- Links two drives in a running robot's hip: it hangs under the yaw drive's output and holds the ring that carries the pitch drive.
- Datum: yaw axis, and the pitch axis at z = 0; x ahead, y outboard.
- Above: output flange, 60 mm across, facing down at z = 97. The part sits 2 mm over it. Eight M5 threads and one 5 mm dowel on a 46 mm circle.
- Below: the ring's head, flat on top at z = 74, x = ±40, y from 27 to 51. It must be square to the yaw axis and come off for service.
- Room: a fixed floor at z = 100. The pitch drive, 62 mm in radius, lies underneath.
- Load: up to 350 N m of tilt from pitch and roll; 1.85 kN upward at footfall; 102 N m about yaw.
- Dry, outdoors. 40 a year, for left and right hips.

With only 26 mm between the ring's head and the floor above, this is a thick plate: 25 mm of 7075, milled from billet, which leaves 1 mm of running clearance.

The tilt settles the screws. On the yaw flange the worst M5 sees 4 × 350/(8 × 0.046) = 3.8 kN, well under its preload. Their heads go up into a 56 mm pocket from below, under an 8.5 mm web. At the ring, four M6 stand in two pairs at x = ±32. With all the tilt in pitch, each takes 350/0.064/2 = 2.7 kN. With all of it in roll, the head is only 24 mm deep, and the worst two take 350 × 18/(2 × (18² + 6²)) = 8.8 kN each, still under a preload of about 13 kN. They go in from above, down deep counterbores with 9 mm under the heads. The outer two counterbores leave only 0.7 mm to the outer face, but that wall carries nothing. Once the part hangs, the floor hides these four screws. So ring and plate are joined on the bench, and for service they come off together: the pitch drive first, then the eight M5 from below.

Two 5 mm dowels, 42 mm apart, square the ring. Two pockets 15 mm deep in the outer face take out weight, with a 6 mm rib between them.

But for the yaw dowel's hole, which lies ahead, the plan is symmetrical fore and aft. So turned half round it fits the other hip, with the yaw drive's output turned half round too.

The model, in CadQuery:

```python
"""Hip hanger. Hangs on the yaw drive's output, and carries the pitch ring."""

import math
import cadquery as cq

HIP_DROP = 145  # roll axis to pitch axis
CLEARANCE = {2: 2.2, 2.5: 2.7, 3: 3.4, 4: 4.5, 5: 5.5, 6: 6.6, 8: 9}
CAP_HEAD = {2: 3.8, 2.5: 4.5, 3: 5.5, 4: 7, 5: 8.5, 6: 10, 8: 13}  # ISO 4762
SLIP = 0.05
LEAD_IN = 0.5
RECESS = 2  # a link sits this deep over a drive's output flange

LARGE = dict(plate=10)
MEDIUM = dict(plate=7, flange=60, output=(8, 5, 46), dowel=(1, 5, 12))
MEDIUM_OUT = MEDIUM["plate"] + 1 + RECESS

YAW_FACE = -38  # mounting face of the yaw drive, from the roll axis
PITCH_FACE = 41  # mounting face of the pitch drive, outboard of the yaw axis
HANGER_Z = (74, HIP_DROP + YAW_FACE - MEDIUM_OUT + RECESS)  # over the pitch axis
HANGER_HALF = 42
HANGER_OUTER = PITCH_FACE + LARGE["plate"]
HANGER_SCREWS = [(x, y) for x in (-32, 32) for y in (33, 45)]
LINK_DOWEL, DOWEL_DEPTH = (5, 12), 6.5
HANGER_DOWELS = [(x, 32) for x in (-21, 21)]
HANGER_GRIP = 8.5

bottom = cq.Workplane("XY", origin=(0, 0, HANGER_Z[0]))
top = cq.Workplane("XY", origin=(0, 0, HANGER_Z[1]))
height = HANGER_Z[1] - HANGER_Z[0]

# The outline: a round nose, joined by tangents to the shoulders
nose_r = MEDIUM["flange"] / 2 + 3
shoulder_x, shoulder_y, shoulder_r = HANGER_HALF - 8, 22, 8
corner_r = 5
angle = math.atan2(shoulder_y, shoulder_x) - math.acos((nose_r - shoulder_r) / math.hypot(shoulder_x, shoulder_y))
nx, ny = math.cos(angle), math.sin(angle)

hanger = (
    bottom.moveTo(nose_r * nx, nose_r * ny)
    .lineTo(shoulder_x + shoulder_r * nx, shoulder_y + shoulder_r * ny)
    .tangentArcPoint((HANGER_HALF, shoulder_y), relative=False)
    .lineTo(HANGER_HALF, HANGER_OUTER - corner_r)
    .tangentArcPoint((HANGER_HALF - corner_r, HANGER_OUTER), relative=False)
    .lineTo(corner_r - HANGER_HALF, HANGER_OUTER)
    .tangentArcPoint((-HANGER_HALF, HANGER_OUTER - corner_r), relative=False)
    .lineTo(-HANGER_HALF, shoulder_y)
    .tangentArcPoint((-shoulder_x - shoulder_r * nx, shoulder_y + shoulder_r * ny), relative=False)
    .lineTo(-nose_r * nx, nose_r * ny)
    .threePointArc((0, -nose_r), (nose_r * nx, nose_r * ny))
    .close()
    .extrude(height)
)

# The pilot recess, with a lead-in
seat_r = (MEDIUM["flange"] + SLIP) / 2
seat = (
    cq.Workplane("XZ")
    .polyline([
        (0, HANGER_Z[1] - RECESS),
        (seat_r, HANGER_Z[1] - RECESS),
        (seat_r, HANGER_Z[1] - LEAD_IN),
        (seat_r + LEAD_IN, HANGER_Z[1]),
        (0, HANGER_Z[1]),
    ])
    .close()
    .revolve(360, (0, 0, 0), (0, 1, 0))
)
hanger = hanger.cut(seat)

count, screw, pcd = MEDIUM["output"]
hanger = (
    hanger
    .copyWorkplane(bottom).circle(pcd / 2 + 5).cutBlind(height - RECESS - HANGER_GRIP)  # for the screws' heads
    .copyWorkplane(top).hole(28)
    .copyWorkplane(top).polarArray(pcd / 2, 180 / count, 360, count).hole(CLEARANCE[screw])
    .copyWorkplane(top).pushPoints([(pcd / 2, 0)]).hole(MEDIUM["dowel"][1] + 0.03)
    .copyWorkplane(top).pushPoints(HANGER_SCREWS).cboreHole(CLEARANCE[6], CAP_HEAD[6] + 0.6, height - 9)
)

# Blind reamed dowel holes, drilled a little deeper
dowel_d = LINK_DOWEL[0] + 0.02
hanger = (
    hanger
    .copyWorkplane(bottom).pushPoints(HANGER_DOWELS).circle(dowel_d / 2).cutBlind(DOWEL_DEPTH)
    .copyWorkplane(bottom).pushPoints(HANGER_DOWELS).circle(round(dowel_d - 0.2, 1) / 2).cutBlind(DOWEL_DEPTH + 0.8)
)

# Pockets in the outer face
z0, z1 = HANGER_Z[0] + 3, HANGER_Z[1] - 8
for x in (-24, 3):
    pocket = (
        cq.Workplane("XZ", origin=(x + 21 / 2, HANGER_OUTER, (z0 + z1) / 2))
        .rect(21, z1 - z0)
        .extrude(15)
        .edges("|Y")
        .fillet(3.5)
    )
    hanger = hanger.cut(pocket)

result = hanger
```
